Cables and water hoses cross the bottom of a metal printer from its electrics bay to its gas bay. They need a support that keeps them in order. Datum: cabinet's middle, x to the right; heights from the floor.
- Two cross members, 80 mm wide, carry it at x -720 and 570. Their tops are at 220 mm.
- At x 530 it passes a sheet wall through an opening 140 mm wide and 70 mm high, whose lower edge is at 220 mm. The opening's middle is 80 mm in front of the cabinet's middle.
- Three lanes, 35 mm apart: power at the rear, signals in the middle, water in front.
- Bundles are tied down at these places: power at x 1,000 and -900, signals at 460 and -480, water at 720, 240 and -480.
- Allow 5 kg of cable and hose per metre.
- Indoors, with some metal dust.
- Quantity: 40 a year, one per machine.

Between the two cross members the tray spans 1,210 mm unsupported. A flat strip, 120 mm wide and 2 mm thick, would sag by about 80 mm under 5 kg per metre. With its edges folded up to 30 mm, the section is some 300 times as stiff and sags by about 0.3 mm. The folds also keep the bundles from sliding off.

The width of 120 mm takes three lanes at 35 mm and leaves 10 mm on each side in the wall's opening. At 2,000 mm long, the tray ends 50 mm beyond the outermost ties.

Each of the seven tie points has a pair of slots, 8 x 3 mm, with 8 mm of sheet left between them. A cable tie loops round that bridge, so no separate mounts are needed.

S235 sheet is laser-cut with its slots and bent twice. The tray is welded to the cross members and powder coated with the frame.

CAD program (CadQuery, mm):

```python
"""Cable tray: x from the cabinet's middle, y rearward from the middle lane, z up from the underside, which lies 220 above the floor."""

import cadquery as cq

BOTH = (-1, 1)
SHEET = 2
CABLE_TRAY = (120, 30)
CABLE_TRAY_X = (-950, 1050)
TRAY_LANE = 35
TRAY_TIES = {1: (1000, -900), 0: (460, -480), -1: (720, 240, -480)}  # along the lanes of power, signals and water
TIE_SLOT = (8, 3)
TIE_BRIDGE = 8


def tie_slots(points):
    """A slot on either side of each point, for a cable tie."""
    step = (TIE_BRIDGE + TIE_SLOT[1]) / 2
    at = [(x, y + s * step) for x, y in points for s in BOTH]
    return cq.Workplane("XY").pushPoints(at).rect(*TIE_SLOT).extrude(SHEET).edges("|Z").fillet(1)


width, height = CABLE_TRAY
length = CABLE_TRAY_X[1] - CABLE_TRAY_X[0]
middle = sum(CABLE_TRAY_X) / 2

inside = (
    cq.Workplane("XY", origin=(middle, 0, SHEET))
    .box(length, width - 2 * SHEET, height - SHEET, centered=(True, True, False))
    .edges("|X and <Z")
    .fillet(SHEET)
)
tray = (
    cq.Workplane("XY", origin=(middle, 0, 0))
    .box(length, width, height, centered=(True, True, False))
    .edges("|X and <Z")
    .fillet(2 * SHEET)
    .cut(inside)
    .cut(tie_slots([(x, lane * TRAY_LANE) for lane, places in TRAY_TIES.items() for x in places]))
)

result = tray
```
